The water pipes of a wet bench run in a raised box behind its deck, open at the back for service. This part is the lid, which keeps splashes off the pipes and ties the box together.

- Datums: the plane of the box's upper edges, 1,435.3 mm above the ground, and the front face of its front wall.
- It rests on the front wall, 1,981 mm long, and on two end walls whose outer faces are 1,981 mm apart. These end 521 mm behind the datum face.
- At mid-length a post supports it from 408 to 508 mm behind that face. The rear edge is otherwise free, over 971 mm on each side of the post.
- The walls and the post are of 12.7 mm polypropylene, and the lid is welded to them.
- The bay is 1,600 mm high.
- Only its own weight bears on it.
- Splashes of alkaline cleaner and dilute sulphuric acid, and hosing down.
- People reach past its front and ends.
- Annual need: 20.

Nothing stands on this lid, so sag and splashes decide it. I rout it from 12.7 mm polypropylene sheet, which resists both liquids and welds to walls of the same plastic.

The free rear edge is the weak place. A strip of it between end wall and post carries its own 0.000112 N/mm² over 971 mm. That gives 0.000112 × 971² / 8 = 13 N·mm per mm, or 0.5 MPa, which is little. Sag is the better reason for the thickness: at half of it, the sheet would weigh half as much but have an eighth of the stiffness, and would sag four times as far.

It measures 521 x 1,981 mm, flush with the walls below, and its top comes to 1,448 mm in a 1,600 mm bay.

The upper edge is rounded to 5 mm along the front and both ends, where hands and sleeves meet it. The front corners are rounded to 6 mm in plan, so that this rounding can run on round them. The rear edge stays square.

The model, in build123d:

```python
"""Riser top."""

from build123d import *

LENGTH = 1981
DEPTH = 1435
SHEET = 12.7
EASE = 5
RISER_X = 914
OPENING_R = 8  # this, DRIP and TANK would shape openings, and the lid has none
DRIP = 6
TANK = 762
depth = DEPTH - RISER_X
openings = ()

with BuildPart() as p:
    with BuildSketch() as plan:
        Rectangle(depth, LENGTH, align=(Align.MIN, Align.CENTER))
        fillet(plan.vertices().group_by(Axis.X)[0], EASE + 1)
        for place in openings:
            with Locations(place):
                RectangleRounded(TANK - 2 * DRIP, TANK - 2 * DRIP, OPENING_R, mode=Mode.SUBTRACT)
    extrude(amount=SHEET)
    fillet(p.edges().group_by(Axis.Z)[-1].sort_by(Axis.X)[:-1], EASE)

result = p.part
```
